A motor breaker must trip sooner when one phase is lost. Two slides sense its three overload strips: the driver follows the strip that has bent most, the follower the one that has bent least. This lever combines them. Distances are from its pivot, heights from the slides' top.

- Pivot: a 1.75 mm hole in the follower.
- The driver has a fork 1.75 mm wide, open from 4.5 to 7.9 mm.
- At 10.4 mm the lever pushes a flat metal toe, 1.4 mm to the left of its centre line and at least 0.5 mm up. The toe resists with up to 1.2 N (estimate).
- With the follower held, the output must move about 1.55 times as far as the driver.
- Both slides are 1.2 mm thick; a deck lies 2.6 mm below their top.
- Both travel 3.9 mm to the left. The only part that can hold the lever down is a fixed rib, 1.6 mm up, from 0 to 1.2 mm right of the pivot and 3.3 to 9.1 mm along. The lever must never lift out.
- 500,000 a year, one per breaker.

The output is 10.4 mm from the pivot, so a gain of 1.55 puts the driven peg at 10.4 / 1.55 = 6.7 mm. That lies within the driver's fork. When all strips bend alike, both slides move together and the lever only travels with them.

It is moulded in flame-retardant PBT with 30% glass, both pegs in one piece with it. PBT takes up little moisture, so the ratio stays put. The pegs are 1.6 mm thick and reach 0.6 mm below the slides, still 0.8 mm off the deck.

The arm is 2.2 mm wide and 1.2 mm thick. At the driven peg, 1.2 N x 3.7 mm gives less than 5 MPa. A low boss at the pivot carries the arm 0.2 mm above the slides. The tip is a round of 2.8 mm, so it rolls on the toe as the lever swings.

After little more than 1 mm of travel the arm would leave the rib. A wing to the right, 4.6 mm from the centre line, stays under it for the full 3.9 mm.

The model, in OpenSCAD:

```openscad
// Differential lever. Lies on the follower and just over the driver, its wing under the fixed rib; its round tip pushes the metal toe.
// Drawn where it sits in the breaker: pivot at x = -7, y = -17.9, slides' top at z = 42.1. The tip points to -y, left is -x and up is +z.

$fn = 96;

eps = 0.01;
slide_z = [40.9, 42.1];
slide_travel = [-0.6, 3.9];
follower_y = [-15.7, -20.1];
lever_x = -7;
lever_w = 2.8;
lever_z = [slide_z[1] + 0.2, 43.5];
peg_d = 1.6;
follower_pin = [lever_x, (follower_y[0] + follower_y[1]) / 2];
driver_pin = [lever_x, -24.6];
lever_tip = [lever_x, -28.3];

module pad(u, v, w) {
    translate([u[0], v[0], w[0]])
        cube([u[1] - u[0], v[1] - v[0], w[1] - w[0]]);
}

module post(d, w, at) {
    translate([at[0], at[1], w[0]])
        cylinder(d = d, h = w[1] - w[0]);
}

// A round-ended bar from a to b.
module bar(a, b, width, w) {
    hull() {
        post(width, w, a);
        post(width, w, b);
    }
}

union() {
    bar(follower_pin, lever_tip, lever_w - 0.6, lever_z);
    post(lever_w, lever_z, lever_tip);
    pad([lever_x, lever_x + slide_travel[1] + 0.7], [-26.5, -23], lever_z);
    post(lever_w - 0.6, [slide_z[1], lever_z[0] + eps], follower_pin);
    for (pin = [follower_pin, driver_pin])
        post(peg_d, [slide_z[0] - 0.6, lever_z[0] + 2 * eps], pin);
}
```
